Outer body of a six-rotor survey drone, 80 a year. It keeps rain off the tank and electronics and steadies six arm sockets sideways; an inner frame takes the lift. Heights run from the flat underside, radii from the vertical axis, angles from +x; the nose is at 270°.

- Sockets: every 60° from 0°, axes 70 mm up. Each has a 72 mm sleeve from R 325 to R 350.5, with six M4 threads round it at R 331, two of them level with the axis. Rotor torque on each: 2.9 N·m.
- Floor plate, 450 mm across, below. M4 screws: pairs 30 mm apart, centred on R 213 at 30° and every 60°; R 213 at 60°, 120°, 240°, 300°. M3 studs: x ±66 and ±90 at y ±198.
- Lid seal: R 164 to 172, on a sphere of radius 387.4 centred 167 mm below the underside.
- Three latches at 30°, 150°, 270°, each on two 3 mm rivets, side by side and 22 mm apart.
- A 316 mm plate must enter from above.
- No composite lay-up.

A hollow body with six tubular branches would need many joints if built from sheet. I rotomould it in one piece in PA6, 1.5 mm thick. Nylon is tough, and the frame carries the lift, so the low stiffness is acceptable.

The stubs are 76 mm outside and 73 inside. That leaves 0.5 mm round each 72 mm sleeve for adhesive, which takes up the scatter of a moulded wall. They are moulded closed and 10 mm too long, then cut at R 350.5. A 14 mm radius blends each stub into the flank, where the sideways load enters.

The top is opened to 320 mm, so the 316 mm plate passes and a shoulder remains under the lid's seal. The underside is opened to 400 mm, which leaves a rim for the floor's screws. A notch 12.7 mm wide and 6 mm high at the nose drains the rim.

The model, in build123d:

```python
"""Body shell. z = 0 lies 378 mm below the flat underside."""

import math
from functools import cache
from build123d import *

LOW = (Align.CENTER, Align.CENTER, Align.MIN)
SIDES = (-1, 1)
CLEAR_M4 = 4.5
ARMS = 6
SKIN = 1.5
BELLY_Z, BELLY_R, BODY_EDGE = 378, 233, 6
FLANK = [(249, 406), (256, 450), (248, 490), (231, 520), (214, 538)]  # radius, height
HATCH_R, HATCH_Z, TOP_Z = 190, 555, 604  # crown of the dome
DOME_R = (HATCH_R**2 + (TOP_Z - HATCH_Z) ** 2) / (2 * (TOP_Z - HATCH_Z))
DOME_Z = TOP_Z - DOME_R
HATCH_T = 1.85
GASKET_T = 3.6
SEAT_R = DOME_R - HATCH_T - GASKET_T
HATCH_OPENING = 320
FLOOR_OPENING = 400
LATCHES = 3
LATCH_FROM = 30
LATCH_DOWN = 22
LATCH_RIVETS = [(0, s * 11) for s in SIDES]
RIVET_D = 3
ARM_Z, STUB_BLEND, STUB_WASTE = 448, 14, 10
NOTCH_W, NOTCH_H, NOTCH_R = 12.7, 6, 231  # drain at the nose
HARD_POINT_R = 213
HARD_POINT_PITCH = 30
COLLAR_R = 357
COLLAR_D = 92
COLLAR_W = 13
ROOT_D, ROOT_SCREW_X, ROOT_SCREWS = 76, 26, 6
CLAMP_PITCH = 24
RAIL_X = 78
HANGER_Y = 198


def square(a, b):
    """The four corners of a rectangle about the origin."""
    return [(s * a / 2, t * b / 2) for t in SIDES for s in SIDES]


def polar(r, count, start=0):
    return [(r * math.cos(math.radians(start + 360 * k / count)), r * math.sin(math.radians(start + 360 * k / count))) for k in range(count)]


def dome(radius, r):
    """The point of a sphere about the dome's centre that lies r from the axis."""
    return (r, DOME_Z + math.sqrt(radius**2 - r**2))


ARM_AT = [Rot(0, 0, 360 * k / ARMS) * Pos(COLLAR_R, 0, ARM_Z) for k in range(ARMS)]
LATCH_TURNS = [Rot(0, 0, LATCH_FROM + 360 * k / LATCHES) for k in range(LATCHES)]
HARD_POINTS = [Rot(0, 0, 30 + 60 * k) * Pos(HARD_POINT_R, 0, 0) * Rot(0, 0, 90) for k in range(ARMS)]
FLOOR_SCREWS = [tuple((place * Pos(s * HARD_POINT_PITCH / 2, 0)).position)[:2] for place in HARD_POINTS for s in SIDES]
HANGERS = square(2 * RAIL_X, 2 * HANGER_Y)
HANGER_SCREWS = [(x + s * CLAMP_PITCH / 2, y) for x, y in HANGERS for s in SIDES]
BEAM_SCREWS = [(x, y) for x, y in polar(HARD_POINT_R, ARMS) if abs(y) > 1]


def round_root(x, r):
    """Six places round an arm's root, x along the arm from R 357, with z pointing outward."""
    return [Pos(x, 0, 0) * Rot(90 + 360 * k / ROOT_SCREWS, 0, 0) * Pos(0, 0, r) for k in range(ROOT_SCREWS)]


@cache
def flank():
    with BuildLine() as line:
        Spline((BELLY_R, BELLY_Z), *FLANK, dome(DOME_R, HATCH_R + 8))
    return line.edge()


def latch_seat():
    """Lies on the flank under the middle of a latch, with x pointing up the slope."""
    u = 1 - LATCH_DOWN / flank().length
    (r, z, _), (run, rise, _) = flank() @ u, flank() % u
    return Location(Plane(origin=(r, 0, z), x_dir=(run, 0, rise), z_dir=(rise, 0, -run)))


LATCH_SEAT = latch_seat()
LATCH_HOLES = [turn * LATCH_SEAT * Pos(x, y) for turn in LATCH_TURNS for x, y in LATCH_RIVETS]


@cache
def body_outline():
    step, crown = dome(SEAT_R, HATCH_R + 1), dome(SEAT_R, 0)
    with BuildSketch() as outline:
        with BuildLine():
            add(flank())
            Line(flank() @ 1, step)
            RadiusArc(step, crown, -SEAT_R)
            Polyline(crown, (0, BELLY_Z), (BELLY_R, BELLY_Z))
        make_face()
        fillet(outline.vertices().filter_by(lambda v: v.X > 1), BODY_EDGE)
    return outline.sketch


@cache
def body_form(inset=0):
    """The body with its six stubs as it leaves the mould; with inset, the room inside."""
    stub_end = COLLAR_R - COLLAR_W / 2 + STUB_WASTE - inset
    with BuildPart() as form:
        with BuildSketch(Plane.XZ):
            add(body_outline())
            if inset:
                mirror(about=Plane.YZ)
                offset(amount=-inset)
                split(bisect_by=Plane.YZ)
        revolve(axis=Axis.Z)
        with BuildPart(mode=Mode.PRIVATE) as stub:
            Cylinder(ROOT_D / 2 - inset, stub_end - HATCH_R, align=LOW, rotation=(0, 90, 180))
            fillet(stub.edges().sort_by(Axis.X)[-1], BODY_EDGE - inset)
        with Locations((0, 0, ARM_Z)), PolarLocations(HATCH_R, ARMS):
            add(stub.part)
        roots = form.edges().filter_by(GeomType.BSPLINE).filter_by(lambda e: e.bounding_box().size.Y > 5 and e.bounding_box().size.Z < ROOT_D + 1)
        fillet(roots, STUB_BLEND + inset)
    return form.part


with BuildPart() as shell:
    add(body_form())
    add(body_form(SKIN), mode=Mode.SUBTRACT)
    with Locations((0, 0, ARM_Z)):
        Cylinder(HATCH_OPENING / 2, TOP_Z - ARM_Z, align=LOW, mode=Mode.SUBTRACT)
        with PolarLocations(COLLAR_R - COLLAR_W / 2 + STUB_WASTE, ARMS):
            Box(2 * STUB_WASTE, COLLAR_D, COLLAR_D, mode=Mode.SUBTRACT)
    with BuildSketch(Plane.XY.offset(BELLY_Z - 1)):
        Circle(FLOOR_OPENING / 2)
        with Locations(*FLOOR_SCREWS, *BEAM_SCREWS, *HANGER_SCREWS):
            Circle(CLEAR_M4 / 2)
    extrude(amount=SKIN + 2, mode=Mode.SUBTRACT)
    with BuildSketch(Plane.XY.offset(BELLY_Z - 1)):
        with Locations((0, -NOTCH_R - NOTCH_W)):
            SlotCenterToCenter(2 * NOTCH_W, NOTCH_W, rotation=90)
    extrude(amount=NOTCH_H + 1, mode=Mode.SUBTRACT)
    with Locations(*[arm * screw for arm in ARM_AT for screw in round_root(-ROOT_SCREW_X, ROOT_D / 2)]):
        Cylinder(CLEAR_M4 / 2, 4 * SKIN, mode=Mode.SUBTRACT)
    with Locations(*LATCH_HOLES):
        Cylinder(RIVET_D / 2, 4 * SKIN, mode=Mode.SUBTRACT)

result = shell.part
```
